Between a wrist's fork arms, this part tilts ±125° under a peak of 2,200 N m and carries a gearbox with 210 kg centred 430 mm from the tilt axis Y. From where Y meets the output axis X: at Y +54 it takes a gearbox output with a 140 mm rim and twelve M10 on 116 mm, whose 174 mm case begins at Y +60; a 78 mm bearing fills Y −60 to −70 and an 80 mm seal −71 to −79; the fork's faces are at −84 and +100, on arms that end about 88 and 121 mm from Y and are hollowed for this part's nose at both ends of the tilt. At X 174 sits the output gearbox, with a 174 mm body reaching in to X 118 and a 210 mm flange with sixteen M8 on 192 mm; at X 102, a 60 mm bearing carrier with four M6 on 74 mm. Bevel gears turn within 40 mm of the crossing. Stops land 105 mm from X, beside the flange. Both grease rooms need filling and purging, and both axes a 6 mm gauge hole. Spray surrounds it; 200 a year.

Two crossing gear rooms in one stiff body call for a casting, made round one core and bored from three sides. Beside the output gearbox the wall is only 8 mm, between a 174 mm bore and a 190 mm outside. I therefore use ductile iron, which is more than twice as stiff as aluminium.

- The drum round the tilt axis is 164 mm across, with about 20 mm of wall round the bevel gears. Its far face at Y −80 clears the fork by 4 mm.
- The gear room narrows toward the tilt gearbox. That leaves metal for blind M10 threads, so grease can't leak past the screws.
- At the mouth the nose flares to 210 mm. This gives the M8 threads their wall and meets the stops flush with the gearbox's flange.
- A web about 40 mm thick holds the bearing carrier and ties the two rooms together.
- Four plug holes, two to a room, let grease in and out. Two reamed holes take the gauge.

The model, in CadQuery:

```python
"""Swing housing."""

import math
import cadquery as cq

PITCH = {6: 1, 8: 1.25, 10: 1.5}  # ISO 261 coarse
DRILL_POINT = 140
LEAD_IN = 0.8  # chamfer at the mouth of a seat
TIGHT = 0.012  # interference of a pressed seat, k5 or M6
STOCK = 4  # on cast faces that are machined

# reducers: both have the same flange, body and bolts
FLANGE_D, BODY_D, CARRIER_D = 210, 174, 140
REDUCER_HEIGHT, HAND_FLANGE = 80, 24
CASE_BOLTS, OUTPUT_BOLTS = (16, 8, 192), (12, 10, 116)  # count, thread, circle
BEARING_D = 78  # 61812
SEAL_D = 80
PLUG_D, PLUG_PITCH, PLUG_LENGTH = 10, 1, 8
GAUGE_D, GAUGE_DEPTH = 6, 10

FLOOR = 102
CARTRIDGE_D, CARTRIDGE_BOLTS = 60, (4, 6, 74)
SWING_D, HALF, CARRIER, LIP, MOUTH, NOSE_D = 164, 80, 54, 4, 174, 190
ROOM = [(0, -55), (56, -55), (62, -49), (62, 14), (44, 31), (0, 31)]
PIVOT_BEARING, PIVOT_SEAL = 60, 71  # inner faces, from the middle, of the tilt axis's far bearing and of the seal outside it; both run on a sleeve fixed to the fork


def about_x(outline):
    """The outline (x, radius) revolved about the X axis."""
    return cq.Workplane("XY").polyline(outline).close().revolve(360, (0, 0, 0), (1, 0, 0))


def about_y(outline):
    """The outline (radius, y) revolved about the Y axis."""
    return cq.Workplane("XY").polyline(outline).close().revolve(360, (0, 0, 0), (0, 1, 0))


def turned(places, outline):
    """The outline (radius, z) revolved about the normal at each of the places."""
    tool = cq.Workplane("XZ").polyline(outline).close().revolve(360, (0, 0, 0), (0, 1, 0)).val()
    return places.eachpoint(lambda loc: tool.moved(loc), useLocalCoordinates=True)


def bore(face, d, depth):
    """A bore (H7) with a lead-in."""
    r = d / 2
    return turned(
        face.pushPoints([(0, 0)]),
        [(0, -depth), (r, -depth), (r, -LEAD_IN), (r + LEAD_IN, 0), (r + LEAD_IN, 1), (0, 1)],
    )


def holes(places, d, depth, drill_d, drill_depth):
    """Holes to depth, with the drilled core going on past it."""
    r, core = d / 2, drill_d / 2
    point = core / math.tan(math.radians(DRILL_POINT / 2))
    return turned(
        places,
        [(0, 1), (r, 1), (r, -depth), (core, -depth), (core, -drill_depth), (0, -drill_depth - point)],
    )


def bolt_threads(face, bolts, depth):
    count, thread, circle = bolts
    pitch = PITCH[thread]
    places = face.polarArray(circle / 2, 180 / count, 360, count)
    return holes(places, thread, depth, thread - pitch, depth + 2 * pitch)


def plug_hole(face, way=0):
    """way: drilled on past the thread."""
    depth = PLUG_LENGTH + 7
    return holes(face.pushPoints([(0, 0)]), PLUG_D, depth, PLUG_D - PLUG_PITCH, depth + way + 2 * PLUG_PITCH)


def gauge_hole(face):
    return holes(face.pushPoints([(0, 0)]), GAUGE_D, GAUGE_DEPTH, GAUGE_D - 0.3, GAUGE_DEPTH + 0.5)


# casting, outside
r, neck, flare = SWING_D / 2, NOSE_D / 2, FLANGE_D / 2
nose = about_x([
    (30, 0), (30, r - 10), (94, r - 4), (108, neck), (MOUTH - 32, neck),
    (MOUTH - 22, flare), (MOUTH + STOCK, flare), (MOUTH + STOCK, 0),
])
barrel = about_y([
    (0, -HALF - STOCK), (50, -HALF - STOCK), (56, 2 - HALF), (r - 10, 2 - HALF),
    (r - 3, 9 - HALF), (r, 0), (r - 3, HALF - 1), (0, HALF - 1),
])
relief_r, relief_end = BODY_D / 2 + 6, CARRIER + LIP + STOCK
relief = about_y([
    (0, neck), (relief_r, neck),
    (relief_r - (neck - relief_end) * math.tan(math.radians(3)), relief_end), (0, relief_end),
])
body = nose.union(barrel).cut(relief)

# casting, room
pivot_r = (BEARING_D - 5) / 2
body = (
    body.cut(about_y(ROOM))
    .cut(about_y([
        (0, -40), (pivot_r, -40),
        (pivot_r - HALF * math.tan(math.radians(1.5)), -HALF - 40), (0, -HALF - 40),
    ]))
    .cut(about_x([
        (30, 0), (30, CARTRIDGE_D / 2 - STOCK), (FLOOR + STOCK, CARTRIDGE_D / 2 - STOCK),
        (FLOOR + STOCK, 55), (FLOOR + 7, 55), (FLOOR + 7, BODY_D / 2 - STOCK),
        (MOUTH + 60, BODY_D / 2 - STOCK), (MOUTH + 60, 0),
    ]))
)

# left face, carrier pilot and threads
swing_pilot = cq.Workplane("ZX", origin=(0, CARRIER + LIP, 0))
body = (
    body.cut(swing_pilot.circle(BODY_D / 2 + 2).extrude(STOCK + 1))
    .cut(bore(swing_pilot, CARRIER_D, LIP))
    .cut(bolt_threads(cq.Workplane("ZX", origin=(0, CARRIER, 0)), OUTPUT_BOLTS, 17))
)

# right face, seal bore and bearing seat
swing_right = cq.Workplane("XZ", origin=(0, -HALF, 0))
body = (
    body.cut(swing_right.circle(58).extrude(STOCK + 1))
    .cut(bore(swing_right, SEAL_D, HALF - PIVOT_SEAL))
    .cut(bore(cq.Workplane("XZ", origin=(0, -PIVOT_SEAL, 0)), BEARING_D - TIGHT, PIVOT_SEAL - PIVOT_BEARING))
)

# A6 face, bore and threads
swing_mouth = cq.Workplane("YZ", origin=(MOUTH, 0, 0))
body = (
    body.cut(swing_mouth.circle(FLANGE_D / 2 + 7).extrude(9))
    .cut(bore(swing_mouth, BODY_D, REDUCER_HEIGHT - HAND_FLANGE + 2))
    .cut(bolt_threads(swing_mouth, CASE_BOLTS, 18))
)

# web face, cartridge bore and threads
web = cq.Workplane("YZ", origin=(FLOOR, 0, 0))
body = (
    body.cut(web.circle(48).extrude(STOCK + 1))
    .cut(bore(web, CARTRIDGE_D, 54))
    .cut(bolt_threads(web, CARTRIDGE_BOLTS, 13))
)

# bevel and reducer plug holes
for s in (-1, 1):
    c = math.sqrt(0.5)
    reach = (SWING_D / 2 - 0.6) * c
    bevel = cq.Plane(origin=(-reach, -20, s * reach), xDir=(0, 1, 0), normal=(-c, 0, s * c))
    reducer = cq.Plane(origin=(FLOOR + 13, 0, s * NOSE_D / 2), xDir=(1, 0, 0), normal=(0, 0, s))
    body = body.cut(plug_hole(cq.Workplane(bevel), 10)).cut(plug_hole(cq.Workplane(reducer)))

# A5 and A6 gauge holes
a5_gauge = cq.Plane(origin=(0, -55, SWING_D / 2 - 2), xDir=(1, 0, 0), normal=(0, 0, 1))
a6_gauge = cq.Plane(origin=(MOUTH - 10, 0, -FLANGE_D / 2), xDir=(1, 0, 0), normal=(0, 0, -1))
body = body.cut(gauge_hole(cq.Workplane(a5_gauge))).cut(gauge_hole(cq.Workplane(a6_gauge)))

result = body
```
